Four chain conveyors carry steel tubes towards a laser cutter, and each has a side wall that carries one bearing of each of its two chain shafts; 160 are needed a year. From the drive shaft's axis (y along the chain, z up), the idler shaft lies at y = 2,362 and needs 13 mm of adjustment either way, both 35 mm shafts run in flanged bearings with two M14 bolts 65 mm above and below, a whisker switch takes two M5 screws at y = 2,200, z = 55, 12 mm either way, and M6 screws in the opposite wall, in 35 mm squares at y = 1,380 and 2,130, z = -55, are driven through this one. Tubes pass no lower than z = 115, the returning cleats hang to z = -160, posts stand at y = 5 and 2,305, and a conveyor carries up to 3 kN.

The wall is a beam and a bearing plate, and both suit flat S235, laser cut 6 mm thick and welded into a channel. It runs from z = -173 to 83, so it hides the returning cleats and stays 32 mm below the tubes. With 3 kN in the middle of 2.3 m, shared by two walls, 256 mm of height gives 13 MPa.

The drive shaft gets a 50 mm hole and two of 15.5 mm for its bolts. At the idler the same three are slots, 26 mm longer, so the bearings slide to tension the chain and no separate tensioner is needed.

Two 70 mm holes face the screw squares in the opposite wall. A square with its screw heads measures about 60 mm across corners, so all four can be reached through one hole. The whisker switch has its two M5 holes near the top edge. The plate is 2,620 mm long.

CAD program (FreeCAD, mm):

```python
"""Conveyor left side. Its origin is the machine's, not the brief's: the drive shaft's axis lies at y = -3230, z = 945."""

import FreeCAD as App
import Part
from FreeCAD import Vector

CLEAR = {3: 3.4, 4: 4.5, 5: 5.5, 6: 6.6, 8: 9, 10: 11, 12: 13.5, 14: 15.5, 16: 17.5}  # ISO 273 medium
CHANNEL_Y = (-3410, -790)
CHANNEL_Z = (772, 1028)
CHANNEL_T = 6
SHAFT_D = 35
SHAFT_Y = -3230
SHAFT_Z = 945
CHAIN_PITCH = 25.4
CHAIN_SPAN_LINKS = 93
CHAIN_SPAN = CHAIN_PITCH * CHAIN_SPAN_LINKS
TAKE_UP = 26
WHISKER_AT = (-1030, 1000)
UCFL = dict(long=161, wide=90, holes=130, flange=16, body=34, ring=44.4, screw=38)  # UCFL207
ARM_Z = 890
ARM_BLOCK_Y = (-1850, -1100)


def both(width, middle=0):
    return middle - width / 2, middle + width / 2


def span(limits):
    return limits[1] - limits[0]


def rect(ys, zs, radius=0):
    """A plate as thick as the channel, with its corners rounded if a radius is given."""
    plate = Part.makeBox(CHANNEL_T, span(ys), span(zs), Vector(0, ys[0], zs[0]))
    if radius:
        corners = [e for e in plate.Edges if e.BoundBox.XLength > CHANNEL_T / 2]
        plate = plate.makeFillet(radius, corners)
    return plate


def holes(d, at):
    return [Part.makeCylinder(d / 2, CHANNEL_T, Vector(0, y, z), Vector(1, 0, 0)) for y, z in at]


SWITCH_SCREWS = [(-12, 0), (12, 0)]
SHAFTS = [(SHAFT_Y, SHAFT_Z), (SHAFT_Y + CHAIN_SPAN, SHAFT_Z)]


def bearing_bolts(centres):
    return [(y, z + end) for y, z in centres for end in both(UCFL["holes"])]


def drive_shaft_holes():
    return holes(SHAFT_D + 15, SHAFTS[:1]) + holes(CLEAR[14], bearing_bolts(SHAFTS[:1]))


def conveyor_side():
    """The idler's bearings slide in slots to tension the chain."""
    cuts = drive_shaft_holes()
    for width, at in ((SHAFT_D + 15, SHAFTS[1:]), (CLEAR[14], bearing_bolts(SHAFTS[1:]))):
        cuts += [rect(both(width + TAKE_UP, y), both(width, z), 7) for y, z in at]
    return rect(CHANNEL_Y, CHANNEL_Z).cut(cuts)


piece = conveyor_side()
piece = piece.cut(
    holes(70, [(y, ARM_Z) for y in ARM_BLOCK_Y])
    + holes(5, [(WHISKER_AT[0] + y, WHISKER_AT[1]) for y, _ in SWITCH_SCREWS])
)

result = piece
Part.show(result)
```
